- Carries ankle torque from a drive beside the right shoe to a plate under it, in a walking exoskeleton.
- Datum: the floor, the middle of the sole and the ankle axis.
- The drive's arm has a flat face 59.5 mm outward from the middle; the bracket lies on its outer side, in a channel 36.2 mm wide. The arm has M4 threads in two columns, 11 mm ahead of and behind the axis, in rows 56, 66 and 76 mm below it. The face ends 31.5 mm below the axis, and out to 41 mm from the axis a fixed ring of the drive stands 4.5 mm outside it.
- The ankle axis must set to 97.5, 107.5, 117.5 and 127.5 mm above the floor.
- The footplate's underside is at 7.5 mm and its edge 47.5 mm outward. Below it there are 6 mm to the tread.
- The plate has openings from 30 mm behind the ankle axis rearward and from 78 mm ahead of it forward; lead the torque in between.
- Load: 64 N m about the ankle axis.
- Floor dirt and damp. 20 a year.

Where the bracket turns in under the shoe, the ankle torque twists it. At 36 × 4 mm the shear is 64,000/(0.31 × 36 × 4²) = 358 MPa, about 620 MPa equivalent. Aluminium of that thickness would yield, so it is 42CrMo4, laser-cut, bent at 10 mm radius and then hardened to yield at 900 MPa. Nickel plating keeps off rust.

The upright is 36 mm wide and its flanks are ground after hardening, so the arm's channel takes the torque and not only the screws. Four rows of holes, 10 mm apart, give the four heights with four screws each. At the lowest and highest settings the screw rows are only 10 mm apart.

Under the plate a spur 15 mm wide runs forward to 60 mm. With one M4 thread near the bend and three along the spur's line, from 10 mm behind the ankle to 52 mm ahead, the torque enters the plate over a long base. The steel fills 4 of the 6 mm below the plate.

CAD program (CadQuery, mm):

```python
"""Foot bracket."""

import math
import cadquery as cq


def grid(xs, ys):
    return [(x, y) for x in xs for y in ys]


CLEARANCE = {3: 3.4, 4: 4.5, 5: 5.5, 6: 6.6}
ANKLE_COLUMNS = (-11, 11)
ANKLE_FLOOR = -4.5
FOOT_INSET = 64  # from the middle of the sole out to the plane from which the drive is measured; the arm's face lies ANKLE_FLOOR from that plane
TREAD_T = 1.5
MIDSOLE_T = 6
FOOTPLATE_T = 5
PLATE_FOOT = TREAD_T + MIDSOLE_T
SOLE_TOP = PLATE_FOOT + FOOTPLATE_T
FOOT_BRACKET_W, FOOT_BRACKET_H = 36, 53
FOOT_BRACKET_T, FOOT_BRACKET_R = 4, 10  # twisted to 240 MPa in its bend at the drive's rated 25 N m and 620 at the peak of 64; it yields at 900
SPUR_END, SPUR_OUTER, SPUR_INNER = 60, -35, -20  # its spur leads the torque into the footplate under the arch
FOOT_BRACKET_ROWS = [19, 29, 39, 49]
FOOT_SCREWS = [(0, -40), *grid((-10, 38, 52), [(SPUR_OUTER + SPUR_INNER) / 2])]

FOOT_BRACKET_BACK = -FOOT_INSET - ANKLE_FLOOR - FOOT_BRACKET_T
FOOT_BRACKET_FLAT = FOOT_BRACKET_BACK + FOOT_BRACKET_T + FOOT_BRACKET_R


def foot_bracket():
    """A stirrup that reaches under the footplate: x toward the other foot, y up from the floor, z along the foot."""
    top = SOLE_TOP + FOOT_BRACKET_H
    bend_y = PLATE_FOOT + FOOT_BRACKET_R
    front = FOOT_BRACKET_BACK + FOOT_BRACKET_T
    outer = (FOOT_BRACKET_R + FOOT_BRACKET_T) * math.sqrt(0.5)
    inner = FOOT_BRACKET_R * math.sqrt(0.5)
    return (
        cq.Workplane("XY")
        .moveTo(FOOT_BRACKET_BACK, top)
        .lineTo(FOOT_BRACKET_BACK, bend_y)
        .threePointArc((FOOT_BRACKET_FLAT - outer, bend_y - outer), (FOOT_BRACKET_FLAT, PLATE_FOOT - FOOT_BRACKET_T))
        .lineTo(FOOT_BRACKET_FLAT, PLATE_FOOT)
        .threePointArc((FOOT_BRACKET_FLAT - inner, bend_y - inner), (front, bend_y))
        .lineTo(front, top)
        .close()
        .extrude(FOOT_BRACKET_W / 2, both=True)
    )


def spur():
    """What lies under the footplate: x toward the other foot."""
    half = FOOT_BRACKET_W / 2
    corners = [
        (FOOT_BRACKET_FLAT, -half),
        (FOOT_BRACKET_FLAT, half),
        (SPUR_OUTER, half),
        (SPUR_OUTER, SPUR_END),
        (SPUR_INNER, SPUR_END),
        (SPUR_INNER, -half),
    ]
    return (
        cq.Workplane("XZ", origin=(0, PLATE_FOOT, 0))
        .polyline(corners)
        .close()
        .extrude(FOOT_BRACKET_T)
        .edges(cq.selectors.NearestToPointSelector((SPUR_OUTER, PLATE_FOOT - FOOT_BRACKET_T / 2, half)))
        .fillet(10)
        .edges("|Y and (>X or >Z)")
        .fillet(6)
    )


ankle_holes = (
    cq.Workplane("YZ", origin=(FOOT_BRACKET_BACK, 0, 0))
    .pushPoints([(SOLE_TOP + row, x) for x, row in grid(ANKLE_COLUMNS, FOOT_BRACKET_ROWS)])
    .circle(CLEARANCE[4] / 2)
    .extrude(FOOT_BRACKET_T)
)
foot_holes = (
    cq.Workplane("XZ", origin=(0, PLATE_FOOT, 0))
    .pushPoints([(y, x) for x, y in FOOT_SCREWS])
    .circle(4 / 2)
    .extrude(FOOT_BRACKET_T)
)

result = foot_bracket().union(spur()).cut(ankle_holes).cut(foot_holes)
```
